A camera mast turns on a vertical hollow spindle, 20 mm across, and needs a gear at the spindle's lower end. The motor's pinion has 20 teeth of module 1, 6 mm wide, and its axis is 42 mm from the spindle's; its underside is level with the gear's. From the gear's underside it is 20 mm up to the spindle's lower bearing, whose inner ring is 23.8 mm across; the gear must bear on that ring to hold the spindle down. A Hall switch points down at a radius of 27.5 mm, with its face 7.5 mm above the gear's underside, and needs a magnet 4 mm across and 2 mm thick passing 1.5 mm below it, once a turn. The plate screwed under the bearing's housing has a 33 mm hole round the spindle, and posts below it leave a radius of 37 mm free. Peak torque is 1.4 N m, in a dry, closed hull. 25 are made a year.

A 42 mm centre distance with 20 teeth on the pinion leaves 64 teeth here, 66 mm over the tips and inside the posts. At 1.4 N m the teeth carry 1.4 / 0.032 = 44 N, so 6 mm wide teeth in 6061 aluminium are ample, and in a dry hull they need no coating. The blank is turned, then hobbed.

Gear and hub are one piece. The 32 mm hub rises toward the bearing through the plate's hole, with 0.5 mm to spare all round, and ends in a 1 mm high nose, 23.5 mm across, so it touches only the inner ring. That makes the gear the lower stop of the spindle as well, without a separate collar. An M4 set screw in the hub, just above the teeth, locks it to the spindle; the bore is 20.02 mm for a sliding fit.

The magnet sits in a 4.1 mm pocket, 2 mm deep, flush with the gear's upper face. At 27.5 mm radius, it leaves 1.2 mm to the roots of the teeth. It lies opposite the set screw.

CAD program (build123d, mm):

```python
"""Pan gear."""

import math
from build123d import *

Y = (0, 1, 0)
Z = (0, 0, 1)
LEAD_IN, SLIDING_FIT = 0.5, 0.02
SHEET = 2.66
HULL_TOP = 202.5
LID_GAP = 1.6
FLANGE_TOP = HULL_TOP + SHEET
LID_Z = FLANGE_TOP + LID_GAP
SHAFT_D = 20
NOSE_D = 23.5
GASKET_GAP = 0.8
PAN_Z = LID_Z - GASKET_GAP
PAN_DEPTH = 46
PAN_BOTTOM = PAN_Z - PAN_DEPTH
HOME_R = 27.5
MAGNET = (4, 2)
PAN_TEETH = 64
GEAR_W = 6
BACKLASH = 0.12
SERVO_SHAFT = 20
PAN_GEAR_Z = PAN_BOTTOM - SERVO_SHAFT


def polar(r, angle):
    return r * math.cos(math.radians(angle)), r * math.sin(math.radians(angle))


def outline(*corners):
    """A polygon; a corner's third number rounds it."""
    with BuildSketch() as sketch:
        Polygon(*(c[:2] for c in corners), align=None)
        for x, y, r in (c for c in corners if len(c) > 2 and c[2]):
            fillet(sketch.vertices().sort_by_distance((x, y, 0))[0], r)
    return sketch.sketch


def half_section(*corners):
    """Corners (r, z) of a turned piece; a third number chamfers that corner."""
    points = []
    for a, p, b in zip(corners[-1:] + corners, corners, corners[1:] + corners[:1]):
        here = Vector(p[:2])
        points += [here + (Vector(q[:2]) - here).normalized() * p[2] for q in (a, b)] if len(p) > 2 else [here]
    return Plane.XZ * outline(*((p.X, p.Y) for p in points))


def involute(teeth):
    """A spur gear of module 1 and 20 degrees, with a tooth on +x."""
    pitch, pressure = teeth / 2, math.radians(20)
    base, root, tip = pitch * math.cos(pressure), pitch - 1.25, pitch + 1
    roll = lambda r: math.tan(a := math.acos(min(base / r, 1))) - a
    half = lambda r: math.degrees((math.pi / 2 - BACKLASH) / teeth + roll(pitch) - roll(r))
    low, edges = max(base, root), []
    for k in range(teeth):
        at = lambda r, hand, k=k: polar(r, 360 * k / teeth + hand * half(r))
        rise, fall = ([at(r, hand) for r in (low, pitch, tip)] for hand in (-1, 1))
        edges += [Edge.make_three_point_arc(*rise), Edge.make_line(rise[-1], fall[-1]), Edge.make_three_point_arc(*fall[::-1]), Edge.make_line(at(root, 1), at(root, -1, k + 1))]
        if low > root:
            edges += [Edge.make_line(at(root, -1), rise[0]), Edge.make_line(fall[0], at(root, 1))]
    return Face(Wire(edges))


def aim(point, way):
    """A place whose z points that way."""
    return Plane(point, z_dir=way).location


top, bore = PAN_BOTTOM - PAN_GEAR_Z, (SHAFT_D + SLIDING_FIT) / 2
with BuildPart() as gear:
    extrude(involute(PAN_TEETH), GEAR_W, dir=Z)
    revolve(half_section((0, 0), (16, 0), (16, top - 1, LEAD_IN), (NOSE_D / 2, top - 1), (NOSE_D / 2, top), (0, top)))
    Hole(bore)
    with Locations(aim((0, 16, GEAR_W + 4), Y)):
        Hole(4 / 2, 8)
    with Locations((0, -HOME_R, GEAR_W)):
        Hole(MAGNET[0] / 2 + 0.05, MAGNET[1])

result = gear.part
```
